- Furred spider leg that carries a motor at its knee; the same piece serves left and right. 100,000 a year.
- Datum in mm: x outward along the leg, z up from the floor.
- Root: a 3.4 mm post at x = 12.7, top z = 21.4, with a 1.3 mm pilot hole. A 1.2 mm rib of that height runs inward from it. The body's notch is 7.9 wide, floor z = 17, from x = 15 to 20. A groove in that floor, 2.8 wide and down to z = 16.1, lets the motor's leads in under the leg's neck.
- Motor: 8 x 20 can, upright at x = 40.3, front face z = 38, with a 3 mm bearing nose. It lifts with 0.31 N and sheds 1.1 W into the propeller's wash. Two 0.6 mm leads run from its lower end to the body.
- Propeller hub: starts at z = 39.6.
- Cap from below: 10.4 mm bore, with a 2 mm barb on each flank at z = 21.3.
- Foot: on the floor at x = 78; stands 5 N upward.

A channel open underneath does three jobs here: it hides the leads, keeps the leg light and draws straight from the mould. I mould it in ABS and flock it, with the root, collar, slots and sleeve masked: flock and glue add 0.5 mm to a face, while the 7.6 mm root has only 0.15 mm on each side in its notch, and the sleeve 0.05 mm in the cap. Walls fall from 1.6 mm at the root to 1.0 mm in the foot. At the root, 5 N x 59.5 mm on 13 mm³ gives 23 MPa, against a yield of about 40.

The motor pushes up against a 1 mm lip, so its lift seats it. The top 2.8 mm of the bore is 7.95 mm across, and four crush ribs grip the can's upper half. A slit lets the collar give. Two 5 mm slots in the sleeve bare the can to the wash, and windows, formed by side cores, take the barbs.

The root is a saddle that fits over post and rib, so it stays in place until a screw goes through its 1.8 mm roof. Slanting ribs brace the shin. In the thigh only two cheeks, 1.8 mm apart, guide the leads.

CAD program (FreeCAD, mm):

```python
"""Front leg."""

import math

import FreeCAD as App
import Part
from FreeCAD import Vector

DRAFT = 1
PLAY = 0.1

FRONT_ROTOR = (35, -33.5)
FRONT_HEADING = -29.7
ROOT_Z, ROOT_W, ROOT_H = 17, 7.6, 5
# A channel, open underneath. Rows along its rim: out from the middle plane, height, slope, width, depth.
FRONT = (
    (18.5, ROOT_Z, 47, ROOT_W, ROOT_H),
    (26.3, 25.5, 42, 8.7, 4.7),
    (36, 30.5, 11, 8.8, 4.5),
    (45.5, 29.5, -26, 8.2, 4.6),
    (54, 21.3, -54, 8, 4.3),
    (61.7, 10, -53, 7.7, 3.8),
    (68, 3.5, -36, 9.1, 3.4),
    (78, 0, 0, 8.9, 3.1),
    (84.3, 1.4, 23, 7, 2.8),
    (89.8, 4.5, 33, 5.8, 2.6),
)
ROOT = FRONT[0][0]
POD = FRONT_ROTOR[0] / math.cos(math.radians(FRONT_HEADING))  # how far out its motor stands
LEG_WALL = 1  # in the foot
LEG_WALLS = [(-8, 1.6), (0, 1.6), (20, 1.4), (45, 1.15), (60, LEG_WALL), (110, LEG_WALL)]  # along the rim from the root, and the wall there
LEG_SINK = 1  # the oval section's middle lies this far under the rim, which gives the flanks their draft
RIB_T, RIB_SLANT = 0.9, 28
SHIN_RIBS = (13, 20, 28, 36.5, 45)  # measured along the rim from the toe
CLIP_FROM_ROOT, CLIP_GAP = 6, 1.8
TOE = 3.6  # length of the rounded tip
HIP_IN, BULKHEAD_IN = 2, 1.2  # the channel and its hollow end this far inside the leg's first row
NECK_W, NECK_H, NECK_L = 5.6, 5.3, 4  # through the thorax's skirt
SADDLE_FACE, SADDLE_EYE, SADDLE_TAIL = 1.1, 3.8, 8.4  # from the hip inward
SADDLE_W, SADDLE_TAIL_W, SADDLE_ROOF = 5.8, 3.9, 1.8
BEAM_T, BEAM_Z, BEAM_KNEE = 1.2, 21.4, SADDLE_TAIL + 0.9  # a rib runs from each left post to the right one, and the saddles lie on its top
LEG_CLEAR_D = 1.9
LEG_POST_D = 3.4
MOTOR_D, MOTOR_L, MOTOR_Z = 8, 20, 38  # 8 x 20 coreless motor and the height of its front face
MOTOR_END_Z = MOTOR_Z - MOTOR_L
SEAT_D, SEAT_L, BORE_D, BORE_DRAFT = MOTOR_D - 0.05, 2.8, MOTOR_D + 0.05, 0.5  # press fit for the can, and the clear bore under it
CRUSH_D, CRUSH_R = MOTOR_D - 0.2, 0.4  # four crush ribs grip the can's upper half whatever the mould shrinks
POD_D, POD_TOP_Z, POD_EDGE, POD_MOUTH_D = 10.6, 39, 0.9, 3.8
POD_SLIT_W, POD_SLIT_H = 1.4, 4
TUBE_D, TUBE_END_Z = 10.3, MOTOR_END_Z + 1  # the can's end stands out of the sleeve, and the cap centres it
AIR_W, AIR_TOP_Z = 5, 27.8  # two slots, under thigh and shin, lay the can bare to the propeller's wash
CAP_Z = 14.2
CAP_H = 8.6
BARB_W = 2
CATCH_Z = TUBE_END_Z + 2.2
UP = Vector(0, 0, 1)


def tan(degrees):
    return math.tan(math.radians(degrees))


def flow(marks, values, at):
    """A smooth curve through the values that never overshoots them."""
    rates = [(b - a) / (v - u) for a, b, u, v in zip(values, values[1:], marks, marks[1:])]
    slopes = [rates[0], *(2 * p * q / (p + q) if p * q > 0 else 0 for p, q in zip(rates, rates[1:])), rates[-1]]
    k = min(max(sum(mark <= at for mark in marks) - 1, 0), len(rates) - 1)
    step = marks[k + 1] - marks[k]
    t = (at - marks[k]) / step
    return (1 + 2 * t) * (1 - t) ** 2 * values[k] + t * t * (3 - 2 * t) * values[k + 1] + step * t * (1 - t) * ((1 - t) * slopes[k] - t * slopes[k + 1])


def peg(x, y, z0, z1, d, draft=0.5, seam=0):
    """A round post or core pin from z0 to its tip at z1, where it is d across; its seam can be turned into a slot."""
    foot = d / 2 + abs(z1 - z0) * tan(draft)
    cone = Part.makeCone(foot, d / 2, abs(z1 - z0), Vector(x, y, z0), Vector(0, 0, z1 - z0))
    return cone.rotated(Vector(x, y, 0), UP, seam) if seam else cone


def rounded_rectangle(x, y, z, length, width, radius):
    arcs = []
    for k, (i, j) in enumerate(((1, 1), (-1, 1), (-1, -1), (1, -1))):
        centre = Vector(x + i * (length / 2 - radius), y + j * (width / 2 - radius), z)
        arcs.append(Part.makeCircle(radius, centre, UP, 90 * k, 90 * k + 90))
    edges = []
    for arc, following in zip(arcs, arcs[1:] + arcs[:1]):
        edges += [arc, Part.makeLine(arc.valueAt(arc.LastParameter), following.valueAt(following.FirstParameter))]
    return Part.Wire(edges)


def block(x, y, z0, z1, length, width, radius, draft=DRAFT):
    """A drafted block with round corners from z0 to z1; its sizes hold at z1."""
    grow = abs(z1 - z0) * tan(draft)
    return Part.makeLoft([rounded_rectangle(x, y, z, length + 2 * more, width + 2 * more, radius + more)
                          for z, more in ((z0, grow), (z1, 0))], True, True)


# Where the leg's channel ends and its saddle begins.
hip = Vector(ROOT - HIP_IN, 0, 0)


def heading(degrees):
    return Vector(math.cos(math.radians(degrees)), 0, math.sin(math.radians(degrees)))


def rim_line():
    """A cubic through the rows' points that has their slopes there."""
    points = [Vector(row[0], 0, row[1]) for row in FRONT]
    ways = [heading(row[2]) for row in FRONT]
    poles, knots = [points[0]], [0.0]
    for a, b, u, v in zip(points, points[1:], ways, ways[1:]):
        step = (b - a).Length
        poles += [a + u * (step / 3), b - v * (step / 3)]
        knots.append(knots[-1] + step)
    poles.append(points[-1])
    curve = Part.BSplineCurve()
    curve.buildFromPolesMultsKnots(poles, [4] + [2] * (len(points) - 2) + [4], knots, False, 3)
    return curve.toShape()


rim = rim_line()


def station(along):
    """A point of the rim, so far along it from the root; the way it runs there; and the leg's width and depth."""
    length, chords = rim.Length, [0]
    for a, b in zip(FRONT, FRONT[1:]):
        chords.append(chords[-1] + math.dist(a[:2], b[:2]))
    marks = [-10, *(c * length / chords[-1] for c in chords)]
    width, depth = (flow(marks, [row[k] for row in (FRONT[0], *FRONT)], along) for k in (3, 4))
    on = min(max(along, 0), length)
    u = rim.getParameterByLength(on)
    way = rim.tangentAt(u)
    return rim.valueAt(u) + way * (along - on), way, width, depth


def half_oval(centre, across, up):
    """A spline over half an ellipse, in ten equal steps, closed by a line."""
    turn = math.pi / 10
    bulge = 3 / (2 + math.cos(turn))
    first, last, rise = centre + across, centre - across, up * (bulge * math.sin(turn) / 3)
    poles = [first, first + rise]
    poles += [centre + across * (bulge * math.cos(k * turn)) + up * (bulge * math.sin(k * turn)) for k in range(1, 10)]
    poles += [last + rise, last]
    arch = Part.BSplineCurve()
    arch.buildFromPolesMultsKnots(poles, [4] + [1] * 9 + [4], [float(k) for k in range(11)], False, 3)
    return Part.Wire([arch.toShape(), Part.makeLine(last, first)])


def channel(distances, walls, sizes):
    """The leg's solid through half ovals square to its rim, each set in by its wall."""
    sections = []
    for along, wall, size in zip(distances, walls, sizes):
        at, way, width, depth = station(along)
        up, across = Vector(-way.z, 0, way.x), Vector(0, 1, 0)
        high = depth + LEG_SINK
        wide = width / 2 / math.sqrt(1 - (LEG_SINK / high) ** 2)
        high, wide = (high - wall) * size, (wide - wall) * size
        sections.append(half_oval(at - up * LEG_SINK, across * wide, up * high))
    return Part.makeLoft(sections, True, False, False, 8)


def limb(hollow=False):
    """A whole leg from its hip to its rounded toe, or the hollow in it."""
    wall = LEG_WALL if hollow else 0
    end = rim.Length - TOE
    run = [end - back for back in (4.2, 2.4, 1, 0)]
    steps = round((run[0] + 6) / 2.6)
    turns = [math.radians(a) for a in (13, 26, 39, 52, 64, 76)]
    distances = [-6 - wall + (run[0] + 6 + wall) * k / steps for k in range(steps)] + run
    sizes = [1] * len(distances) + [math.cos(t) for t in turns]
    distances += [end + (TOE - wall) * math.sin(t) for t in turns]
    whole = channel(distances, [flow(*zip(*LEG_WALLS), along) if hollow else 0 for along in distances], sizes)
    behind = Part.makeBox(40, 40, 40, Vector(-40, -20, -20)).rotated(Vector(0, 0, 0), Vector(0, 1, 0), DRAFT)
    return whole.cut(behind.translated(Vector(ROOT - (BULKHEAD_IN if hollow else HIP_IN), 0, ROOT_Z)))


def leg_underside(wide=14):
    """All that lies under the leg's rim and saddle."""
    toe = rim.valueAt(rim.LastParameter)
    past = toe + rim.tangentAt(rim.LastParameter) * 14
    corners = [toe, past, Vector(past.x, 0, -12), Vector(-4, 0, -12), Vector(-4, 0, ROOT_Z), rim.valueAt(rim.FirstParameter)]
    outline = Part.Wire([rim, *(Part.makeLine(a, b) for a, b in zip(corners, corners[1:]))])
    return Part.Face(outline).translated(Vector(0, -wide, 0)).extrude(Vector(0, 2 * wide, 0))


def saddle():
    """The leg's root: an oval neck, and behind it a block that narrows between its neighbours."""
    middle = Vector(-SADDLE_FACE - 0.5, 0, ROOT_Z - 0.5)
    oval = Part.Ellipse(middle + Vector(0, 0, NECK_H + 0.5), middle + Vector(0, NECK_W / 2, 0), middle)
    neck = Part.Face(Part.Wire([oval.toShape()])).extrude(Vector(NECK_L, 0, 0))

    low, high = ROOT_Z - 0.5, BEAM_Z + SADDLE_ROOF
    slope = math.degrees(math.atan2((SADDLE_W - SADDLE_TAIL_W) / 2, SADDLE_TAIL - SADDLE_EYE))
    outlines = []
    for z, inset in ((low, 0), (high, (high - low) * tan(0.6))):
        half = [(-SADDLE_FACE - inset, SADDLE_W / 2 - inset),
                (-SADDLE_EYE + inset * tan(slope / 2), SADDLE_W / 2 - inset),
                (-SADDLE_TAIL + inset, SADDLE_TAIL_W / 2 - inset * tan(45 - slope / 2))]
        points = [Vector(x, y, z) for x, y in half] + [Vector(x, -y, z) for x, y in half[::-1]]
        outlines.append(Part.makePolygon(points + points[:1]))
    root = neck.fuse(Part.makeLoft(outlines, True, True))
    root = root.cut(peg(-SADDLE_EYE, 0, BEAM_Z + SADDLE_ROOF + 1, BEAM_Z - 1, LEG_CLEAR_D))
    return root.translated(hip)


def saddle_room():
    """The socket for the post and the slot for its rib: they place the leg, and keep it there until it is screwed."""
    socket = peg(-SADDLE_EYE, 0, ROOT_Z - 1, BEAM_Z, LEG_POST_D + 2 * PLAY, seam=180)
    slot = block(-(SADDLE_EYE + BEAM_KNEE) / 2, 0, ROOT_Z - 1, BEAM_Z, BEAM_KNEE - SADDLE_EYE, BEAM_T + 2 * PLAY, 0.2, 0.5)
    return socket.fuse(slot).removeSplitter().translated(hip)


def pod_collar():
    """The split collar that stands out of the knee and grips the motor."""
    collar = peg(POD, 0, MOTOR_END_Z + 6, POD_TOP_Z, POD_D, DRAFT, seam=90)
    return collar.makeFillet(POD_EDGE, [e for e in collar.Edges if abs(e.CenterOfMass.z - POD_TOP_Z) < 0.01])


def pod_openings():
    return [peg(POD, 0, POD_TOP_Z + 1, MOTOR_Z, POD_MOUTH_D, 3, seam=90),
            block(POD, 0, POD_TOP_Z + 1, POD_TOP_Z - POD_SLIT_H, POD_SLIT_W, POD_D + 4, 0.2)]


def pod_tube():
    """The sleeve under the knee."""
    tube = peg(POD, 0, MOTOR_Z - 3, TUBE_END_Z, TUBE_D, BORE_DRAFT)
    return tube.makeChamfer(0.2, [e for e in tube.Edges if abs(e.CenterOfMass.z - TUBE_END_Z) < 0.01])


def pod_bore():
    seat_z = MOTOR_Z - SEAT_L
    mouth = BORE_D / 2 + (seat_z - TUBE_END_Z) * tan(BORE_DRAFT)
    profile = [(0, TUBE_END_Z - 0.3), (mouth + 0.3, TUBE_END_Z - 0.3), (mouth, TUBE_END_Z + 0.3), (BORE_D / 2, seat_z - 0.4),
               (SEAT_D / 2, seat_z), (SEAT_D / 2, MOTOR_Z), (0, MOTOR_Z), (0, TUBE_END_Z - 0.3)]
    axis = Vector(POD, 0, 0)
    bore = Part.Face(Part.makePolygon([Vector(POD + r, 0, z) for r, z in profile])).revolve(axis, UP, 360)
    bore = bore.rotated(axis, UP, 45)  # the seam lies under a crush rib
    rib = Part.makeCylinder(CRUSH_R, MOTOR_L + 2, Vector(0, 0, -MOTOR_L - 1)).rotated(Vector(0, 0, 0), Vector(0, 1, 0), -BORE_DRAFT)
    rib = rib.translated(Vector(POD + CRUSH_D / 2 + CRUSH_R, 0, MOTOR_Z))
    bore = bore.cut([rib.rotated(axis, UP, angle) for angle in (45, 135, 225, 315)])
    return bore.fuse(block(POD, 0, TUBE_END_Z - 1, AIR_TOP_Z, TUBE_D + 0.8, AIR_W, 0.2, 0.6))  # air slots


def pod_windows():
    """Where the cap's barbs catch, on either flank of the sleeve."""
    height = CAP_Z + CAP_H - CATCH_Z
    return [Part.makeBox(BARB_W + 0.3, 3, height, Vector(POD - BARB_W / 2 - 0.15, side * TUBE_D / 2 - 1.5, CATCH_Z)) for side in (1, -1)]


def leg_ribs():
    """Slanting ribs brace the channel; a motor leg's thigh has only a pair of cheeks, which guide the leads."""
    ribs = []
    for k, back in enumerate(SHIN_RIBS):
        at = station(rim.Length - back)[0]
        rib = block(0, 0, at.z + 12, at.z - 6, RIB_T, 13, 0.2, 0.6)
        ribs.append(rib.rotated(Vector(0, 0, 0), UP, RIB_SLANT * (-1) ** k).translated(Vector(at.x, at.y, 0)))
    at = station(CLIP_FROM_ROOT)[0]
    ribs += [block(at.x, side * (CLIP_GAP / 2 + 3), at.z + 7, at.z - 1, RIB_T, 6, 0.2, 0.6) for side in (1, -1)]
    return ribs


def leg_hollow():
    return limb(hollow=True).cut(leg_ribs())


part = limb().fuse(saddle()).fuse(pod_collar()).removeSplitter()
part = part.cut(leg_underside())
part = part.cut(leg_hollow()).cut(saddle_room())
part = part.fuse(pod_tube())
part = part.cut([pod_bore(), *pod_openings(), *pod_windows()])

result = part.removeSplitter()
Part.show(result)
```
